- Supports a thin rubber seal lip from the ball side, so that it keeps its shape when its rim is clamped.
- Heights are from the plane of the ball centres.
- It rests in a recess of radius 23 in the stationary outer ring. The floor is at 4.9 and runs from radius 21.7 outward, with a 0.2 mm round in its corner.
- A plastic cage turns underneath: radius 18.1 to 20.9, top at 5.2.
- The rubber lies on top and bends down toward the balls inside radius 18.2.
- The shaft's ring turns at radius 16.75.
- Only the clamping force on the rim acts on it. Grease on one side.
- Yearly: 100,000, two per bearing.

A flat washer on this floor would foul the cage, whose top stands 0.3 mm above it. So I dish the middle up by 0.75 mm between radius 21.7 and 20.95. The underside then clears the cage by 0.45 mm in height, and by 0.35 mm at the nearest, where the slope passes the cage's outer edge, while the rim stays flat on the floor.

It is stamped from 0.3 mm DC01 and zinc plated: one station forms the dish, and a compound die then cuts hole and outline together.

The outer radius is 22.8. That leaves 0.2 mm to the recess wall. With the washer centred, its edge ends where the corner round begins; 0.1 mm aside, it rides 0.03 mm up the round, which the rubber on top takes up. The bore radius of 18.3 supports the rubber almost to its bend but leaves the lip free to move.

CAD program (build123d, mm):

```python
"""Backing washer. z = 0 is the recess floor, 4.9 above the plane of the ball centres, and z points away from the balls."""

from build123d import *

SHOULDER_R = 21.7
DISH = 0.75
SEAL_T, WASHER_R, WASHER_BORE_R = 0.3, 22.8, 18.3


def dished(outer_r, z):
    """Corners of a seal layer's face, from its rim at height z inward and up the slope."""
    return [(outer_r, z), (SHOULDER_R, z), (SHOULDER_R - DISH, z + DISH)]


under, over = ([*dished(WASHER_R, z), (WASHER_BORE_R, z + DISH)] for z in (0, SEAL_T))
with BuildPart() as washer:
    with BuildSketch(Plane.XZ):
        Polygon(*over, *reversed(under), align=None)
    revolve()

result = washer.part
```
